- Clamps a thermal camera's window from inside, so that a blow from outside goes into metal and not into the cement.
- Datum: the window's rear face, at 0; rearward positive.
- Window: germanium, 41 mm across.
- Fibre washer: 36 mm inside, 42 outside, from 0 to 2 mm. The ring presses on it.
- Bezel: M44 × 1 internal thread from 2 to 12 mm.
- Camera lens: 34 mm in diameter, with its tip at 3 mm. It must not touch the ring.
- The ring is screwed up from behind while the cement is wet. Bright metal here would reflect stray heat into the image.
- Load: 150 N pressed on the window. Dry inside.
- 100 a year.

The lens reaches into the ring, so the opening comes first: 37 mm leaves 1.5 mm round the 34 mm lens. With the M44 thread outside, that leaves a wall of 3.5 mm, and the ring still covers most of the washer's width.

It is 5 mm thick, which gives almost four full turns of the 1 mm thread. Under 150 N they are hardly loaded, and the ring stays short of the thread's end.

A slot 3.2 mm wide and 1.5 mm deep runs right across the rear face for a flat driver, since there is no room for a hexagon. Both ends of the thread are chamfered so that it starts easily in soft metal. The ring is turned from 6061-T6 and anodised black, so that it reflects little stray heat into the lens.

CAD program (CadQuery, mm):

```python
"""Thermal ring. z = 0 is its front face, which presses on the washer 2 mm behind the window's rear face; z points rearward."""

import cadquery as cq

TIP_Y = 596
NOSE_CAMERA_Y = -520
NOSE_BODY_L = 68
NOSE_BEZEL_T = TIP_Y + NOSE_CAMERA_Y - NOSE_BODY_L
BEZEL_T = 7
GLASS_LIP = 3
LAMP_BEZEL_T = 6
PANES = {  # window: its bore, the height of the lip that it lies against, the depth of its rim, and the bore of its DIN 7603 fibre washer
    "Zoom": (72, BEZEL_T - GLASS_LIP, 9, 64), "Thermal": (42, BEZEL_T - GLASS_LIP, 6, 36), "Lamp": (60, LAMP_BEZEL_T - GLASS_LIP, 8, 52), "Nose": (46, NOSE_BEZEL_T - 4, 8, 39)}
PANE_RING_T = 5
PANE_STEP = 2
PANE_SLOT = (3.2, 1.5)


def pane_thread(window):
    return PANES[window][0] + PANE_STEP


window = "Thermal"

thread, opening = pane_thread(window), PANES[window][3] + 1
clamp = (
    cq.Workplane("XY")
    .circle(thread / 2)
    .circle(opening / 2)
    .extrude(PANE_RING_T)
    .edges(cq.selectors.RadiusNthSelector(0))
    .chamfer(0.3)
    .edges(cq.selectors.RadiusNthSelector(-1))
    .chamfer(0.6)
)
slot = (
    cq.Workplane("XY", origin=(0, 0, PANE_RING_T))
    .rect(thread + 2, PANE_SLOT[0])
    .extrude(-PANE_SLOT[1])
)

result = clamp.cut(slot)
```
